- Closes a motor's round electrical socket whenever its cable is unplugged, and must not get lost.
- Socket: threaded barrel 38.1 mm across and 20.6 high, standing on a flange 44.5 mm square. z = 0 is the top of the flange. Four screw heads, 2.4 mm high, sit in the flange's corners.
- On one of the two sockets, a wall stands 36.5 mm from the barrel's axis.
- Pushed on and pulled off by hand, with oily gloves.
- Keeps out coolant spray and metal dust.
- Height up to 30 mm above the flange.
- 12,000 a year, two for each motor.

A cap that grips a thread, seals and bends has to be elastic, so cap, strap and tether ring are moulded as one piece in TPE.

The bore is 37.2 mm, 0.9 under the barrel. That stretches the rubber by about 2.4%, enough to press it on the thread crests. The top is 2 mm thick and ends 26 mm above the flange. Its rim stands out to 47.5 mm, and a tab 10 mm wide reaches 30 mm from the axis, so a glove finds an edge.

The tether ring sits on the barrel at z = 2.5, just above the screw heads. A 10 x 1.5 mm strap loops from it to the cap, 33 mm out. The mould parts through the middle of tab and strap, and a slide forms the bores of cap and ring.

The strap and the ring's bore are sized so that the cap can't get lost. To rise the 15.6 mm that frees it from the barrel, a straight pull needs 37 mm of strap. A loop 30 mm out with 5 mm bends would have 31 and drag on the ring; 33 mm out with 3 mm bends, it has 39. With the cap's bore, the ring would have only about a tenth of the cap's grip. Its bore is therefore 33 mm, a stretch of 15% that grips about as hard as the cap and still lets the ring strip off the slide. On the barrel, that stretch pushes the strap 2 mm further out, to 35, where it clears the wall by 1 at any angle.

CAD program (CadQuery, mm):

```python
"""Dust cap. Cap, pull tab, strap and the eye that goes round the socket's barrel; z = 0 is the top of the socket's flange."""

import cadquery as cq

BARREL_D = 38.1
BARREL_H = 20.6
CAP_D, CAP_H, CAP_SKIRT, CROWN_D, CROWN_T, CAP_GRIP = 42.5, 26, 5, 47.5, 2, 0.9
TAB_W, TAB_REACH, STRAP_W, STRAP_T, STRAP_REACH, EYE_Z = 10, 30, 10, 1.5, 33, 2.5
EYE_BORE = 33  # stretched by 15% on the barrel, to grip about as hard as the cap


def section(points):
    """A half section of (radius, z), to revolve about z."""
    return cq.Workplane("XZ").polyline(points).close()


SLIT = (EYE_Z + STRAP_T + CAP_SKIRT) / 2  # middle of the gap between eye and cap
CAP_ROOM = [(0, 0), (EYE_BORE / 2, 0), (EYE_BORE / 2, SLIT), ((BARREL_D - CAP_GRIP) / 2, SLIT), ((BARREL_D - CAP_GRIP) / 2, BARREL_H), (BARREL_D / 2 - 2, BARREL_H), (BARREL_D / 2 - 2, CAP_H - CROWN_T), (0, CAP_H - CROWN_T)]

r, under = CAP_D / 2, CAP_H - CROWN_T
cap = (
    section([(0, CAP_SKIRT), (r - 0.7, CAP_SKIRT), (r, under), (CROWN_D / 2, under), (CROWN_D / 2, CAP_H), (0, CAP_H)])
    .revolve(360, (0, 0, 0), (0, 1, 0))
    .faces(">Z").edges().fillet(1)
)
eye = cq.Workplane("XY", origin=(0, 0, EYE_Z)).circle(r).extrude(STRAP_T)
tab = cq.Workplane("XY", origin=(TAB_REACH / 2, 0, under)).slot2D(TAB_REACH, TAB_W).extrude(STRAP_T)

root, bend = 2.5 - r, 3
strap = (
    section([(root, EYE_Z), (-STRAP_REACH, EYE_Z), (-STRAP_REACH, under + STRAP_T), (root, under + STRAP_T),
             (root, under), (STRAP_T - STRAP_REACH, under), (STRAP_T - STRAP_REACH, EYE_Z + STRAP_T), (root, EYE_Z + STRAP_T)])
    .extrude(STRAP_W / 2, both=True)
    .edges("|Y").edges(">>X[1]").fillet(bend - STRAP_T)
    .edges("|Y").edges("<X").fillet(bend)
)
room = section(CAP_ROOM).revolve(360, (0, 0, 0), (0, 1, 0))

result = cap.union(tab).union(strap).union(eye).cut(room)
```
